- Four of these carry a drone's camera unit, about 30 g in all, and keep rotor vibration out of the film.
- The rotors shake the hull at 98 Hz in hover and up to 135 Hz at full throttle. The unit should bounce at a third of that or less.
- Below: the hull's floor, 1.2 mm thick, with a 4.2 mm hole. Datum is its top face.
- Above: a plate, also 1.2 mm thick, with a 4.2 mm hole in line. Its underside lies 8.6 mm above the datum, and it rests on the dampers.
- Fitted by hand, without glue; must not slip out when the drone is turned over.
- 0 to 40 °C, outdoors.
- 200,000 a year.

For 30 Hz with 30 g the four together may have only about 1 N/mm. A solid rubber post of this height would be far too stiff, so the damper is a hollow ball: 8.4 mm across, 6 mm high, with a 0.5 mm wall. In silicone of 30 Shore A I estimate 0.26 N/mm for each, to be tested. The unit's weight then presses them down by about 0.3 mm.

Silicone stays soft in the cold, and so keeps the frequency low.

Each end has a 4.2 mm neck that fills its hole, between an inner collar of 6 mm and an outer lip of 5.6 mm. Beyond the lip the end tapers, but only its last 0.2 mm enters the hole unsqueezed, so fingers can't grasp it from the far side. Tweezers put through the hole take the end by its wall and pull the lip through; then it holds itself.

A 2.6 mm bore runs through both necks. The mould's core, with its ball, leaves through it as the rubber stretches.

The part in CadQuery (millimetres):

```python
"""Damper, upright. The origin is the ball's middle, 4.3 mm above the top face of the hull's floor; FLOOR_Z and PLATE_Z are heights above the ground on which the drone stands."""

import math
import cadquery as cq

WALL = 1.2
FLOOR_Z = 40.5
FLOOR_TOP = FLOOR_Z + WALL
PLATE_Z = 50.3
DAMPER_NECK = 4.2
DAMPER_BORE = 2.6
DAMPER_BALL, DAMPER_WALL = (8.4, 6), 0.5  # across and high; in 30 Shore A each gives 0.26 N/mm, so the gimbal bounces at about 30 Hz against the rotors' 98 to 135
DAMPER_END = (PLATE_Z - FLOOR_TOP) / 2 + WALL + 1.4


def damper_hollow():
    """The room inside the upper half of a damper's ball, and the bore through its neck."""
    across, high = (size / 2 - DAMPER_WALL for size in DAMPER_BALL)
    bore = DAMPER_BORE / 2
    return (
        cq.Workplane("XZ")
        .moveTo(across, 0)
        .ellipseArc(across, high, 0, math.degrees(math.acos(bore / across)))
        .lineTo(bore, DAMPER_END)
        .lineTo(0, DAMPER_END)
        .lineTo(0, 0)
        .close()
        .revolve(360, (0, 0, 0), (0, 1, 0))
    )


# a thin hollow ball between two collars
span, neck = (PLATE_Z - FLOOR_TOP) / 2, DAMPER_NECK / 2
collar = neck + 0.9
half = [(neck, span - 0.7), (collar, span - 0.7), (collar, span), (neck, span), (neck, span + WALL), (collar - 0.2, span + WALL),
        (collar - 0.2, span + WALL + 0.5), (neck - 0.2, DAMPER_END), (0, DAMPER_END)]
across, high = (size / 2 for size in DAMPER_BALL)
damper = (
    cq.Workplane("XZ")
    .moveTo(across, 0)
    .ellipseArc(across, high, 0, math.degrees(math.acos(neck / across)))
    .polyline(half, includeCurrent=True)
    .lineTo(0, 0)
    .close()
    .revolve(360, (0, 0, 0), (0, 1, 0))
    .cut(damper_hollow())
    .mirror("XY", union=True)
)

result = damper
```
